- Clear demonstration lens without power, for the wearer's right eye; an optician later replaces it.
- It sits in a closed steel rim with a 120 degree V groove, 0.48 mm deep. Datum: lens centre in the groove's mid-plane, x toward the temple, y up.
- The groove's root follows 23 mm arcs about (3, 2.7), (-3, 2) and (-0.2, -3), joined by tangent 30 mm arcs.
- The rim opens at one place and is screwed shut to a fixed length. No glue is used, and the lens must not turn.
- An ornament covers the outer 3.7 mm at y = 6.3, in to x = 22. Its back starts 1.0 mm ahead of the mid-plane at the rim's inner edge and slopes forward at 14 degrees toward the centre.
- Use from -10 to 40 °C.
- 20,000 a year, plus as many of the opposite hand.

A lens that an optician discards should be cheap, so it is acrylic, edged from a moulded round blank. The 55 mm blank covers the 52 mm outline for either hand.

The wall is an even 1.5 mm. A 120 degree bevel over the whole edge is then about 0.75/tan 60° = 0.43 mm high. The dome makes that 0.5 mm in front and 0.4 mm behind, close to the groove's 0.48 mm.

The outline is 0.03 mm larger than the groove's root all round, or 0.19 mm in circumference, so the rim is taut when its screw is home. The 130 mm dome can give a little under that squeeze. The outline isn't a true circle, which keeps the lens from turning.

At its edge the dome slopes 11.5 degrees, less than the ornament's 14, so the gap grows toward the centre.

Acrylic shrinks more than steel: the grip is gone near 0 °C, and the lens then has slight play in the groove.

The part in CadQuery (millimetres):

```python
"""Right lens, modelled upside down: x toward the temple, y down, z forward."""

from math import sqrt
import cadquery as cq

LENS_W = 52
LOBES, LOBE_R, FLANK_R = [(3, 2.7), (-3, 2), (-0.2, -3)], 23, 30
LENS_T, LENS_CURVE, BLANK_D = 1.5, 130, 55  # plano demonstration lens, edged from a round blank
LENS_GRIP = 0.03  # over the groove's root, 0.19 in circumference: the dome gives, and the rim is taut when its screw is home
BEVEL = 120  # the standard V bevel of edged spectacle lenses, in a groove 0.5 deep


def eye(grow=0):
    """The lens shape on the ridge of its bevel, grown all round."""
    shape = cq.Workplane("XY").moveTo(*LOBES[0])
    for b in LOBES[1:] + LOBES[:1]:
        shape = shape.radiusArc(b, LOBE_R - FLANK_R)
    return shape.close().offset2D(LOBE_R + grow)


def lens_blank():
    centre = cq.Workplane("XZ", origin=(0, 0, -sqrt(LENS_CURVE**2 - LENS_W**2 / 4)))
    return (
        cq.Workplane("XY")
        .circle(BLANK_D / 2)
        .extrude(LENS_W / 2, both=True)
        .intersect(centre.sphere(LENS_CURVE + LENS_T / 2))
        .cut(centre.sphere(LENS_CURVE - LENS_T / 2))
    )


def make_left_lens():
    shape, blank = eye(LENS_GRIP), lens_blank()
    centre = cq.Face.makeFromWires(shape.val()).Center()
    return shape.extrude(3 * LENS_T, taper=90 - BEVEL / 2, both=True).intersect(blank.translate(centre))


result = make_left_lens().mirror("XZ")
```
